Please design the piece that ties the tops of a cabinet's two rear corner posts together and carries the upper edges of its back wall and roof. The posts are 50 x 50 outside and stand 916 apart. Measure from the frame's top rear edge, at mid-width.

The back wall and the roof each have two 6 mm holes here, 175 either side of the middle and 25 from the edge. Each also presses a foam strip onto the frame, 36 to 46 from the edge, squeezed from 10 to 6.5 mm. The nearest other fixings of wall and roof are at the posts, more than 480 from the middle. An M6 earth stud for the roof sits under the top face, 400 to the right and 27 from the rear.

The roof weighs 10 kg. The crane lifts at the posts with upright slings, so little of that load comes here. Indoor plant room, 40 °C, IP54; 100 a year.

Two outer faces at right angles are what this job needs, one for the wall and one for the roof. I fold them from a single strip of 1.5 mm DC01, laser cut, 916 long to fit between the posts. It is welded to them and coated with the frame.

Each face is 50 wide. The bend at its far edge takes 3 mm, so the face is flat to 47 and the seal, which ends at 46, lies fully on it. Returns of 20 mm stiffen both edges and leave the inner corner open, so the earth stud can be welded in and its nut turned.

Each face has two 4.4 mm pilots for 5.5 tapping screws, 175 either side of the middle. Without them, wall and roof would be held only near the posts, over 960 mm apart, and the foam could push the edge off in between. With them the longest free run is 350 mm. The returns also carry rows of 4.4 mm holes at 25 mm.

The model, in FreeCAD:

```python
"""Top width member, modelled standing on end.

The origin is the frame's top rear edge at mid-width. In the cabinet, seen from the front, x runs forward, y down and z to the right.
"""

import FreeCAD as App
import Part
from FreeCAD import Vector

RIGHT, BACK, UP = Vector(1, 0, 0), Vector(0, 1, 0), Vector(0, 0, 1)
WIDTH = 1016
SHEET = 1.5
PROFILE, RETURN = 50, 20  # folded section
GRID, GRID_IN = 25, 12.5  # cabinet frame holes at 25
PILOT = 4.4
MEMBER_SCREW_IN = PROFILE / 2
WIDTH_SCREWS = (-175, 175)


def hole(point, direction):
    """A pilot hole through one sheet, whose lower face is at the point."""
    return Part.makeCylinder(PILOT / 2, 3 * SHEET, point - direction * SHEET, direction)


def frame_profile(length):
    """The frame's section, its outer corner on z, with a row of holes in each return."""
    low, high = SHEET, PROFILE - SHEET
    skin = [(RETURN, PROFILE), (0, PROFILE), (0, 0), (PROFILE, 0), (PROFILE, RETURN)]
    inner = [(RETURN, high), (low, high), (low, low), (high, low), (high, RETURN)]
    points = [Vector(x, y, -length / 2) for x, y in skin + inner[::-1]]
    body = Part.Face(Part.makePolygon(points + points[:1])).extrude(UP * length)

    for corners, radius in ((skin[1:-1], 2 * SHEET), (inner[1:-1], SHEET)):
        middles = [Vector(x, y, 0) for x, y in corners]
        bends = [e for e in body.Edges if any((e.CenterOfMass - m).Length < 0.01 for m in middles)]
        body = body.makeFillet(radius, bends)

    count = int(length / 2 / GRID) - 1
    row = [k * GRID for k in range(-count, count + 1)]
    holes = [hole(Vector(high, GRID_IN, z), RIGHT) for z in row]
    holes += [hole(Vector(GRID_IN, high, z), BACK) for z in row]
    return body.cut(holes)


across = WIDTH
screws = WIDTH_SCREWS

member = frame_profile(across - 2 * PROFILE)
screw_holes = [hole(Vector(MEMBER_SCREW_IN, 0, at), BACK) for at in screws]
screw_holes += [hole(Vector(0, MEMBER_SCREW_IN, at), RIGHT) for at in screws]

result = member.cut(screw_holes)
Part.show(result)
```
